A steering fin of an underwater vehicle is turned from its tip: this piece passes the torque of the shaft to the plastic fin, without play in either direction. The fin has an oval pocket, 61 long, 22 wide at the middle and 17 at the ends, 26 mm deep, with two M5 threads in its floor 22 mm either side of the centre. Through the floor comes a Ø20 shaft that ends in a wedge lying along the oval, 12 mm thick at the floor, 12 mm high, with flanks leaning 5° inward and an M6 thread in its end. Torque is 16 N m in service and 60 N m when the fin jams; the joint must come apart again after months in sea water. 120 a year.

Play-free torque in both directions calls for a taper, so the underside has a pocket whose two flanks lean 5° like the shaft's. An M6 screw draws the plate onto the wedge. The pocket is at least 1 mm deeper than the wedge, so the flanks seat before the roof does.

The plate is milled from duplex stainless steel 1.4462, which stands open sea water but can still corrode in tight wet gaps, so the taper and the oval are greased at assembly. It fills the fin's oval and is 0.04 mm oversize a side, so it presses in and spreads the torque over the whole outline. Two M5 screws with sunk heads hold it down. At 25 mm thick it lies 1 mm below the fin's tip.

The middle hole is threaded M8, which the M6 passes freely. An M8 screw driven in breaks the taper loose. Its end, 6.5 mm across at most, would crush the mouth of the shaft's M6 thread, so a hardened pin, 4 mm thick and 16 long, must go into that hole first. The hole is drilled 14 mm deep, so the pin stands nearly 2 mm proud and takes the push.

The walls beside the pocket are only 4 to 5 mm thick. A jam at 60 N m is estimated to stress them to 215 MPa. The common 316 may yield at about 205 MPa, so it would leave no reserve. That is why the plate is of duplex 1.4462, whose yield of 450 MPa is 2.1 times that stress.

The model, in build123d:

```python
"""Tip plate, of duplex stainless steel 1.4462."""

import math
from build123d import *

def polar(r, angle):
    return r * math.cos(math.radians(angle)), r * math.sin(math.radians(angle))


CLEARANCE = {3: 3.4, 4: 4.5, 5: 5.5, 6: 6.6, 8: 9}
COUNTERBORE = {3: 6, 4: 8, 5: 9.5, 6: 11}
EDGE = 0.5
TIP_R = 11
TIP_END_R = 8.5
TIP_SCREWS = [(22, 0), (-22, 0)]
TIP_THICK, TIP_SEAT, TIP_CENTRE_SEAT, TIP_CENTRE_SCREW = 25, 19, 18.5, 6
TIP_SCREW = 5
TIP_TIGHT, TIP_JACK = 0.04, 8  # the plate is pressed into the fin, this much a side; an M8 in its middle hole jacks it off the shaft, against a 4 x 16 pin in the shaft's M6 hole
TONGUE = 12
TONGUE_H = 12
TONGUE_TAPER = 5
TONGUE_DRAW = 1.5
TONGUE_POCKET, TONGUE_CORNER = (24, 9.2), 3  # each flank is milled as a pocket of this size that leans with it
TONGUE_FLANKS = [Rot(0, 0, turn) * Pos(0, TONGUE / 2) * Rot(TONGUE_TAPER, 0, 0) for turn in (0, 180)]  # Z runs up the flank from the mouth, Y out of the wedge


def spots(points, z, down=False):
    """Places on the face at z, which looks up or down."""
    return [Pos(x, y, z) * Rot(180 * down, 0, 0) for x, y in points]


def sunk(d, depth, above=0):
    """A flat-bottomed hole from the face, cleared `above` it too."""
    with Locations((0, 0, -depth)):
        Cylinder(d / 2, depth + above, align=(Align.CENTER, Align.CENTER, Align.MIN), mode=Mode.SUBTRACT)


def screw_hole(size, grip, above=0, d=None):
    """A clearance hole under the seat of a screw's head, and the counterbore above it."""
    sunk(CLEARANCE[size], grip)
    if above:
        sunk(d or COUNTERBORE[size], 0, above)


def tip_oval(play=0):
    """The outline of the tip plate and of its pocket."""
    reach = TIP_SCREWS[0][0]
    lean = 90 - math.degrees(math.asin((TIP_R - TIP_END_R) / reach))
    big, small = Vector(*polar(TIP_R - play, lean)), Vector(*polar(TIP_END_R - play, lean)) + Vector(reach, 0)
    with BuildSketch() as sketch:
        with BuildLine():
            for way in (1, -1):
                ThreePointArc((way * small.X, -way * small.Y), (way * (reach + TIP_END_R - play), 0), way * small)
                Line(way * small, way * big)
                ThreePointArc(way * big, (0, way * (TIP_R - play)), (-way * big.X, way * big.Y))
                Line((-way * big.X, way * big.Y), (-way * small.X, way * small.Y))
        make_face()
    return sketch.sketch


def tongue_pocket():
    with BuildSketch() as sketch:
        RectangleRounded(*TONGUE_POCKET, TONGUE_CORNER, align=(Align.CENTER, Align.MAX))
    return sketch.sketch


with BuildPart() as plate:
    extrude(tip_oval(-TIP_TIGHT), TIP_THICK, dir=(0, 0, 1))
    chamfer(plate.edges().group_by(Axis.Z)[0], EDGE)
    for flank in TONGUE_FLANKS:
        extrude(flank * tongue_pocket(), TONGUE_H + TONGUE_DRAW, both=True, mode=Mode.SUBTRACT)
    with Locations(*spots(TIP_SCREWS, TIP_SEAT)):
        screw_hole(TIP_SCREW, TIP_SEAT, TIP_THICK)
    with Locations((0, 0, TIP_CENTRE_SEAT)):
        sunk(COUNTERBORE[TIP_CENTRE_SCREW], 0, TIP_THICK)
        sunk(TIP_JACK, TIP_CENTRE_SEAT - TONGUE_H)

result = plate.part
```
